A robot's battery pack lies on a steel chassis plate and has to stay there when the robot is carried, tipped or laid on its back.

Zero is the middle of the pack on the plate's top face; x along the robot, y across, mm.

- Pack: 68 (x) × 93 (y) × 36 high, 0.46 kg, with a soft skin that must not be cut.
- Foam pads 60 × 76 × 3 lie under and over it, to be squeezed by about a third.
- Posts already stop the pack along x. This part holds it down and across.
- Plate: M4 threads at x 0, y ±58; the plate ends near y ±75.
- Pillars of a circuit board stand at x ±37, y ±54; the board's underside is 50 above the plate.
- 2,000 a year.

The load is only 4.5 N of weight and the foam's push, so a bent strip does it. I take 1.5 mm DC01, laser-cut 24 wide so that it passes well between the pillars, with four bends and zinc plating. No bending die of its own is needed.

Inside, the strip is 40 high. Pack and pads stack to 42, so the foam gives 2 of its 6 mm and keeps the pack from rattling. Across, it is 93.6 wide, which leaves 0.3 a side: the pack drops in, yet can hardly shift.

The feet reach out to y ±66, inside the plate's edge, with 4.5 mm holes at ±58. The bends have an inside radius of 1.5, equal to the thickness, and tumbling takes the burr off the edges that face the pack. The top is 41.5 above the plate, 8.5 under the board.

The model, in CadQuery:

```python
"""Battery strap."""

import cadquery as cq

CLEAR = {2: 2.4, 2.2: 2.5, 3: 3.4, 3.5: 4, 4: 4.5, 5: 5.5, 6: 6.6, 8: 8.4}
BATTERY = (68, 93, 36)
PAD_T = 3
STRAP_W, STRAP_T, STRAP_R, STRAP_SCREW_Y, STRAP_END = 24, 1.5, 1.5, 58, 66
STRAP_HALF, STRAP_HIGH = BATTERY[1] / 2 + 0.3, BATTERY[2] + 2 * PAD_T - 2  # the pads are squeezed by a third

low, high = STRAP_T / 2, STRAP_HIGH + STRAP_T / 2
outer = STRAP_HALF + STRAP_T
strap = (
    cq.Workplane("YZ")
    .polyline([
        (-STRAP_END, 0), (-STRAP_HALF, 0), (-STRAP_HALF, STRAP_HIGH),
        (STRAP_HALF, STRAP_HIGH), (STRAP_HALF, 0), (STRAP_END, 0),
        (STRAP_END, STRAP_T), (outer, STRAP_T), (outer, STRAP_HIGH + STRAP_T),
        (-outer, STRAP_HIGH + STRAP_T), (-outer, STRAP_T), (-STRAP_END, STRAP_T),
    ])
    .close()
    .extrude(STRAP_W / 2, both=True)
)

# inside of the bends, then outside
strap = (
    strap.edges("|X")
    .filter(lambda e: abs(e.Center().y) < STRAP_SCREW_Y and low < e.Center().z < high)
    .fillet(STRAP_R)
)
strap = (
    strap.edges("|X")
    .filter(lambda e: abs(e.Center().y) < STRAP_SCREW_Y and not low < e.Center().z < high)
    .fillet(STRAP_R + STRAP_T)
)

strap = (
    strap.copyWorkplane(cq.Workplane("XY", origin=(0, 0, STRAP_T)))
    .rarray(1, 2 * STRAP_SCREW_Y, 1, 2)
    .hole(CLEAR[4])
)

result = strap
```
